The floor of a display head, 6.5 mm above a 40 mm glass cube, closes an opening 50 × 37.8 mm with 3.5 mm corner radii, y −14.3 to 23.5 from the cube's upright axis, and clamps a 1.2 mm deck, underside at z 4.2 above the head's underside, to M2 threads that start at z 5.4 at x ±21.5, y −10.8 and 20. A 23.4 mm square picture on the axis shines down through a 30 × 26 × 0.7 mm glass, a 5 × 12 mm speaker duct ends at (−19.7, 4.5) and a microphone duct at (19.5, 10.5), all sealed by foam squeezed to 0.7 mm under faces at z 2.7, and the deck has a 1.95 mm hole at (−15, 21.2) and a slot at (19.2, −5.6) to be located by. When a hand presses the head, two stuck-on bumpers, 6 × 1.5 mm, land on the cube's rear edge at y 19.2 with 17 N each; 1,000 a year.

The foam's faces put the plate's top at z 2, so it's 2 mm thick: black polycarbonate, moulded with 0.1 mm clear a side.

Four bosses, 6.5 mm across, rise to the deck and clamp it. Wells 2.8 mm deep sink the screw heads, and an M2 × 6 screw then has 3.4 mm of thread in the shell.

The bumpers sit in shallow wells at x ±15, y 18.5, and stand 1 mm proud. A brace 2.2 mm high runs above them from boss to boss and takes their push to the rear corners.

The glass lies in a 0.7 mm deep seat, flush with the top, so the foam seals on one level. Under it is a 24.4 mm aperture, 0.5 mm more than the picture on each side. Five slots let the speaker out and a 1.4 mm hole the voice in.

Two 1.8 mm pins locate the deck. Features draw up or down, which keeps the tool to two halves.

The model, in FreeCAD:

```python
"""Bottom plate."""

import math
import FreeCAD as App
import Part
from FreeCAD import Vector

HEAD_W = 53
REAR_Y = 25
CORNER_R = 5
WALL = 1.5
SEAT_Z = 5.4  # faces of the shell's corner bosses, where the threads start
AXIS_Y = -18
BARREL_D = 7.4
LEAD_IN = 0.3
PLATE_T, PLATE_PLAY = 2, 0.1
DRAFT = 1
ROOT_R = 0.3
ACTIVE = 23.4  # 1.3 inch panel, 240 x 240
APERTURE = ACTIVE + 1
WINDOW_L, WINDOW_W, WINDOW_T, WINDOW_PLAY = 30, 26, 0.7, 0.2
PLATE_BOSS_D, WELL_D, WELL_DEPTH, SCREW_HOLE = 6.5, 4.4, 2.8, 2.3
PIN_D = 1.8
PIN_H = 3.2
PINS = [(-15, 21.2), (19.2, -5.6)]
BUMPER_D = 6
BUMPER_SUNK = 0.5
BUMPER_X, BUMPER_Y, BRACE_Y, BRACE_L = 15, 18.5, 18, 39  # the brace takes their load to the rear screws
GRILLE_SLOTS, GRILLE_PITCH, GRILLE_W = 5, 2.4, 1.2
DECK_T = 1.2
RIB = 1.1
SPEAKER_AT = (-19.7, 4.5)
SOUND_W = 5
MIC_AT = (19.5, 10.5)
MIC_PORT = 1.4
BARREL_R = BARREL_D / 2
BUMPERS = [(side * BUMPER_X, BUMPER_Y) for side in (-1, 1)]
INNER_X, INNER_Y, INNER_R = HEAD_W / 2 - WALL, REAR_Y - WALL, CORNER_R - WALL
SILL_Y = AXIS_Y + BARREL_R
SCREWS = [(s * (INNER_X - INNER_R), y) for s in (-1, 1) for y in (SILL_Y + INNER_R, INNER_Y - INNER_R)]
DECK_Z = SEAT_Z - DECK_T


def rectangle(at, length, width, r, z):
    """A rectangle's wire centred on at, with corners of radius r; a slot where r is half the width."""
    x, y = at
    a, b = length / 2 - r, width / 2 - r
    if r == 0:
        corners = [(-a, -b), (a, -b), (a, b), (-a, b), (-a, -b)]
        return Part.makePolygon([Vector(x + dx, y + dy, z) for dx, dy in corners])
    if b < 1e-6:
        corners = [(a, 0, -90, 90), (-a, 0, 90, 270)]
    else:
        corners = [(a, b, 0, 90), (-a, b, 90, 180), (-a, -b, 180, 270), (a, -b, 270, 360)]
    arcs = [Part.makeCircle(r, Vector(x + dx, y + dy, z), Vector(0, 0, 1), start, end) for dx, dy, start, end in corners]
    edges = []
    for arc, following in zip(arcs, arcs[1:] + arcs[:1]):
        edges.append(arc)
        edges.append(Part.makeLine(arc.valueAt(arc.LastParameter), following.valueAt(following.FirstParameter)))
    return Part.Wire(edges)


def drafted(at, length, width, r, wide, narrow, angle=DRAFT):
    """A moulded feature: the rectangle at height wide, narrowing toward height narrow."""
    inset = abs(narrow - wide) * math.tan(math.radians(angle))
    return Part.makeLoft([
        rectangle(at, length, width, r, wide),
        rectangle(at, length - 2 * inset, width - 2 * inset, r - inset if r else 0, narrow),
    ], True, True)


def cones(d, places, wide, narrow, angle=DRAFT):
    """Round moulded features: d across at height wide, narrowing toward height narrow."""
    height = abs(narrow - wide)
    axis = Vector(0, 0, -1 if narrow < wide else 1)
    tip_r = d / 2 - height * math.tan(math.radians(angle))
    return [Part.makeCone(d / 2, tip_r, height, Vector(x, y, wide), axis) for x, y in places]


def roots(piece, z, d):
    """The circles, d across, in which bosses meet the face at height z."""
    return [edge for edge in piece.Edges
            if isinstance(edge.Curve, Part.Circle)
            and math.isclose(edge.CenterOfMass.z, z, abs_tol=1e-4)
            and math.isclose(2 * edge.Curve.Radius, d, abs_tol=1e-4)]


def make_plate_wells():
    """The room that screw heads and bumpers take in the bottom plate."""
    return cones(WELL_D, SCREWS, 0, WELL_DEPTH) + cones(BUMPER_D + 2 * LEAD_IN, BUMPERS, 0, BUMPER_SUNK)


plate = drafted((0, (SILL_Y + INNER_Y) / 2), 2 * (INNER_X - PLATE_PLAY), INNER_Y - SILL_Y - 2 * PLATE_PLAY,
                INNER_R - PLATE_PLAY, 0, PLATE_T)

# Bosses that clamp the carrier, the brace between the rear ones, and the pins that locate it
bosses = cones(PLATE_BOSS_D, SCREWS, PLATE_T, DECK_Z)
brace = drafted((0, BRACE_Y), BRACE_L, RIB, 0, PLATE_T, DECK_Z)
pins = cones(PIN_D, PINS, PLATE_T, PLATE_T + PIN_H, DRAFT / 2)
plate = plate.multiFuse(bosses + [brace] + pins).removeSplitter()
pin_tops = [edge for edge in plate.Edges if math.isclose(edge.CenterOfMass.z, PLATE_T + PIN_H, abs_tol=1e-4)]
plate = plate.makeChamfer(LEAD_IN, pin_tops)
plate = plate.makeFillet(ROOT_R, roots(plate, PLATE_T, PIN_D))
plate = plate.cut(make_plate_wells())
plate = plate.cut(cones(SCREW_HOLE, SCREWS, DECK_Z, WELL_DEPTH))

# Aperture, speaker grille and microphone port; seat of the window
openings = [drafted((0, 0), APERTURE, APERTURE, 1, PLATE_T, 0)]
for i in range(GRILLE_SLOTS):
    y = SPEAKER_AT[1] + (i - (GRILLE_SLOTS - 1) / 2) * GRILLE_PITCH
    openings.append(drafted((SPEAKER_AT[0], y), SOUND_W, GRILLE_W, GRILLE_W / 2, PLATE_T, 0))
openings += cones(MIC_PORT, [MIC_AT], PLATE_T, 0)
seat = drafted((0, 0), WINDOW_L + 2 * WINDOW_PLAY, WINDOW_W + 2 * WINDOW_PLAY, 1, PLATE_T, PLATE_T - WINDOW_T)
plate = plate.cut(openings)
plate = plate.cut(seat)

result = plate.removeSplitter()
Part.show(result)
```
